We need 1,200 hubs a year to join a small motor's rotor to its gear's hollow input shaft, inside a closed drive that warms up in use and runs at 5,000 rpm with 0.08 N m. Taking depths from the drive's output face, the rotor has an 18 mm bore and lies from 27.5 to 35.5 mm; the shaft's end is 7 mm across behind a shoulder at 33.15 mm and stops at 36.7 mm; and a fixed bearing carrier, 14.6 mm across, reaches back inside the rotor to 32.15 mm. The hub also carries a brittle magnet ring, 23 x 19 x 2.5 mm, whose front face must lie at 36.4 mm and which a sensor reads from the side.

Rotor and shaft overlap the fixed bearing carrier, so the hub becomes a cup that reaches forward round it. I turn it from aluminium 7075-T6, with rotor seat and shaft bore in one chucking so that the rotor runs true.

The cup's bore is 15.8 mm, which clears the carrier by 0.6 mm all round and leaves a wall of about 1.1 mm under the rotor. The floor is 3.75 mm thick. Its 6.97 mm bore is pressed on the shaft with 0.03 mm of interference, up against the shoulder. The rotor is bonded on and stops against a 23 mm flange.

Behind that flange a spigot, 0.5 mm high and 18.88 mm across, centres the magnet ring. Aluminium grows more than the magnet: over 60 K, 18.88 x 0.000023 x 60 = 0.03 mm. The 0.12 mm of play stays dry, and an elastic adhesive holds the ring by its face.

The part in build123d (millimetres):

```python
"""Mini rotor hub."""

from dataclasses import dataclass
from build123d import *

Z = Vector(0, 0, 1)


def outline(points):
    """A flat face through points (u, v) or (u, v, corner radius)."""
    with BuildSketch() as sketch:
        Polygon(*[p[:2] for p in points], align=None)
        for p in points:
            if len(p) > 2 and p[2]:
                fillet(sketch.vertices().sort_by_distance((p[0], p[1], 0))[0], p[2])
    face = sketch.sketch.face()
    return face if face.normal_at().Z > 0 else -face


def turned(points, axis=Z, centre=(0, 0, 0)):
    """A round solid from its half section (radius, place along the axis[, corner radius])."""
    solid = Solid.revolve(Plane.XZ * outline(points), 360, Axis.Z)
    return solid.moved(Plane(centre, z_dir=axis).location)


SLIP = 0.02  # off the shaft of a slip or bonded fit
TIGHT = 0.03
BOARD_T = 1.6
CAP_DEPTH = 4.8
HUB_STEP, MAGNET_SEAT = 0.5, 0.5  # the input shaft's shoulder; the rebate that centres the rotor's encoder ring
MAGNET_PLAY = 0.06  # left dry, as the hub grows with heat and the brittle ring doesn't; an elastic adhesive holds the ring by its face


@dataclass(frozen=True)
class Drive:
    """One size of joint drive. Its origin is the middle of the output face, Z points out, and places along it are depths below that face."""
    name: str
    can: float
    flange: float
    flange_t: float
    ring_w: float  # of the link's ring behind the flange, which lies round the drive's middle
    screw: float
    mount_angles: tuple
    out_circle: float
    out_angles: tuple
    pilot: tuple  # diameter, height
    dowel: tuple  # through the output flange, from the carrier into the link: diameter, length, height over the face
    dowel_angles: tuple
    dogs: int  # on the back of the reducer's ring; they key it to the housing
    cap_screws: int
    nut_t: float
    bearing: tuple  # crossed rollers: bore, outside, width
    gears: float  # length of the reducer
    plate: float  # where the carrier's plate ends
    motor: tuple  # outside, stack, end winding, stator bore, rotor bore
    ball: tuple  # rotor bearings: bore, outside, width
    tube: tuple  # cable tube: outside, wall
    leads: tuple  # the block in which the bus leads leave the board: radius of its middle, radial length, width, height
    screws: tuple  # lengths: flange, cap
    ratio: float
    rating: tuple  # N m rated and peak, degrees a second

    bearing_end = property(lambda s: s.nut_t + s.bearing[2])
    out_t = property(lambda s: s.nut_t + round(0.4 * s.bearing[2]))
    gear_end = property(lambda s: s.bearing_end + s.gears)
    rib = property(lambda s: s.gear_end + 2)
    stator = property(lambda s: s.rib + 1.5 + s.motor[2])
    motor_end = property(lambda s: s.stator + s.motor[1] + s.motor[2])
    rotor = property(lambda s: (s.stator - s.motor[2] + 3, s.motor_end - 3))
    hub_end = property(lambda s: s.motor_end - 1.6)
    ball_end = property(lambda s: s.hub_end - 3 - s.ball[2] / 2)
    board = property(lambda s: s.motor_end + 1.1)
    length = property(lambda s: round(s.board + BOARD_T + CAP_DEPTH, 1))
    seat = property(lambda s: (s.length - s.ring_w) / 2)
    mount_r = property(lambda s: (s.can + s.flange) / 4 + (0.25 if s.screw > 3 else 0))
    nut_thread = property(lambda s: s.bearing[1] + 1)
    seal = property(lambda s: (s.bearing[0] + s.bearing[2] / 2 + 1, s.bearing[1] - s.bearing[2] / 2 - 1.5))
    cap_d = property(lambda s: min(s.motor[0] + 2, s.can - 2.4))  # the board lies on the ledge between this and the stator's bore
    foot_r = property(lambda s: s.out_circle / 2 + 1.75 * s.screw)
    dog_angles = property(lambda s: range(0, 360, 360 // s.dogs))
    gap_r = property(lambda s: min(s.bearing[1], s.motor[0]) / 2 - 0.05)  # the gaps for the dogs stop short of both seats
    cap_angles = property(lambda s: range(180 // s.cap_screws, 360, 360 // s.cap_screws))


MINI = Drive("Mini", 40, 50, 2.5, 9, 2.5, (45, 135, 225, 315), 18, (65, 115, 245, 295), (8, 1.5), (2, 12, 3), (0,), 4, 3, 3, (25, 36, 5), 13, 10,
             (36, 8, 3, 25, 18), (8, 12, 3.5), (5, 0.4), (11.5, 6, 9, 5), (8, 4), -100, (2.4, 4.8, 300))


def down(points):
    """A half section given by depths, as a solid."""
    return turned([(p[0], -p[1], *p[2:]) for p in points])


def hub_section(s):
    """A cup that carries the rotor round the bulkhead's bearings; its floor is pressed against the shaft's shoulder."""
    r, bore, (front, back) = s.motor[4] / 2 - SLIP, s.ball[0] / 2 - HUB_STEP - TIGHT / 2, s.rotor
    inside, floor, (seat, rim), rebate = s.ball[1] / 2 + s.ball[0] / 10 + 1.1, s.ball_end + 1, magnet_radii(s)[1], s.hub_end - MAGNET_SEAT
    return [(inside, front), (r - 0.3, front), (r, front + 0.3), (r, back), (rim, back), (rim, rebate), (seat - MAGNET_PLAY, rebate), (seat - MAGNET_PLAY, s.hub_end), (bore, s.hub_end), (bore, floor), (inside, floor)]


def magnet_radii(s):
    """Output ring on the tube, rotor ring on the hub."""
    return (s.tube[0] / 2 + SLIP, round(s.tube[0] + 4.2, 1) / 2), (s.motor[4] / 2 + 0.5, s.motor[4] / 2 + 2.5)


s = MINI

with BuildPart() as part:
    add(down(hub_section(s)))

result = part.part
```
